A desktop robot arm's turret turns on loose balls. This fixed plate carries them and holds the bearing of the hold-down bolt. Datum: turning axis, z = 0 on the plate's underside, mm.
- Housing: round, inner radius 41.1. Three ledges at z = 0 hold M3 nuts at radius 37, at 50, 180 and -50 degrees.
- Balls: thirty of 6 mm, acetal, centres at radius 30 and z = 9.0.
- Turret wheel: flat underside at z = 9.6, with a central spigot 11 across that reaches down to z = 6.6.
- Bearing 606 (6 x 17 x 6) at z = 0 to 6. The bolt pushes its inner ring up with 135 N; the balls press down with the same force, plus a tilting moment of about 0.85 N m.
- Two motor screw heads, 5.5 across, stand 0.1 above z = 0 at x = 41.6, y = ±5.
- Yearly need: 100.

The balls press down at radius 30 and the bearing pushes up at the middle, which bends the plate, so it is 8.4 thick. It is printed in PLA, track up.

The groove has a radius of 3.1 for the 3 mm ball radius and is 2.4 deep, which leaves 6 mm of plate beneath it. A radius of 40.8 drops into the housing with 0.3 to spare.

The bearing enters from below. Its seat prints small and is reamed to 16.97 for a light press; a 17.4 relief at the top lets the reamer run out. The shoulder above has a 12 mm square opening. It touches only the outer ring, clears the spigot and prints as crossed bridges.

The M3 heads sit 5 above the underside, so their tops at 7.4 stay below the wheel. Their slots open to the rim and leave about 1 mm of wall to the track. A notch 22 wide clears the motor's screws.

The part in CadQuery (millimetres):

```python
"""Race plate."""

import cadquery as cq

GAP = 0.3  # between the plate's rim and the housing
SLIP = 0.2  # round a part in a printed pocket
M3_HOLE = 3.4
LEAD_IN = 0.4
LAYER = 0.2  # of the printer
PAN_HEAD = {2: (4, 1.6), 3: (5.6, 2.4), 4: (8, 3.1)}  # ISO 7045: diameter, height
BEARING_D = 17
BEARING_W = 6
BEARING_SEAT, BEARING_SHOULDER = 16.97, 12  # reamed for a light press; square opening over it
BEARING_RELIEF_D, BEARING_RELIEF_H = 17.4, 2  # under the shoulder, where the reamer runs out
SERVO_W = 20
BASE_R = 43.5
BASE_WALL = 2.4
PLATE_Z, PLATE_T, PLATE_R = 36, 8.4, BASE_R - BASE_WALL - GAP
PLATE_SCREW_R = 37
PLATE_SCREW_ANGLES = (50, 180, -50)
PLATE_SCREW_Z = 41
BALL_D = 6
TRACK_R = 30
GROOVE_R = 3.1
RACE_GAP = 1.2
BALL_Z = PLATE_Z + PLATE_T + RACE_GAP / 2

notch = (
    cq.Workplane("XY").moveTo(PLATE_R, 0).rect(7, SERVO_W + 2).extrude(PLATE_T)
)  # clears the servo's screws
plate = (
    cq.Workplane("XY")
    .circle(PLATE_R)
    .extrude(PLATE_T)
    .cut(notch)
    .faces("<Z")
    .edges()
    .chamfer(LEAD_IN)
)

groove = (
    cq.Workplane("XZ")
    .moveTo(TRACK_R, BALL_Z - PLATE_Z + GROOVE_R - BALL_D / 2)
    .circle(GROOVE_R)
    .revolve(360, (0, 0, 0), (0, 1, 0))
)
plate = plate.cut(groove)

# Seat of the 606 bearing. Its shoulder meets the outer ring only, and prints as two crossed pairs of bridges
seat = (
    cq.Workplane("XZ")
    .polyline(
        [
            (0, 0),
            (BEARING_SEAT / 2 + LEAD_IN, 0),
            (BEARING_SEAT / 2, LEAD_IN),
            (BEARING_SEAT / 2, BEARING_W - BEARING_RELIEF_H),
            (BEARING_RELIEF_D / 2, BEARING_W - BEARING_RELIEF_H),
            (BEARING_RELIEF_D / 2, BEARING_W),
            (0, BEARING_W),
        ]
    )
    .close()
    .revolve(360, (0, 0, 0), (0, 1, 0))
)
bridges = (
    cq.Workplane("XY", origin=(0, 0, BEARING_W))
    .circle(BEARING_RELIEF_D / 2)
    .extrude(LAYER)
    .intersect(
        cq.Workplane("XY", origin=(0, 0, BEARING_W))
        .rect(BEARING_SHOULDER, 2 * BEARING_D)
        .extrude(LAYER)
    )
)
opening = (
    cq.Workplane("XY")
    .rect(BEARING_SHOULDER, BEARING_SHOULDER)
    .extrude(PLATE_T)
    .edges("|Z")
    .fillet(0.5)
)
plate = plate.cut(seat).cut(bridges).cut(opening)

screw_hole = cq.Workplane("XY").moveTo(PLATE_SCREW_R, 0).circle(M3_HOLE / 2).extrude(PLATE_T)
head_d = PAN_HEAD[3][0] + 2 * SLIP
head_slot = (
    cq.Workplane("XY", origin=(PLATE_SCREW_R + 3, 0, PLATE_SCREW_Z - PLATE_Z))
    .slot2D(2 * 3 + head_d, head_d)
    .extrude(PLATE_T)
)
screw = screw_hole.union(head_slot)
for angle in PLATE_SCREW_ANGLES:
    plate = plate.cut(screw.rotate((0, 0, 0), (0, 0, 1), angle))

result = plate
```
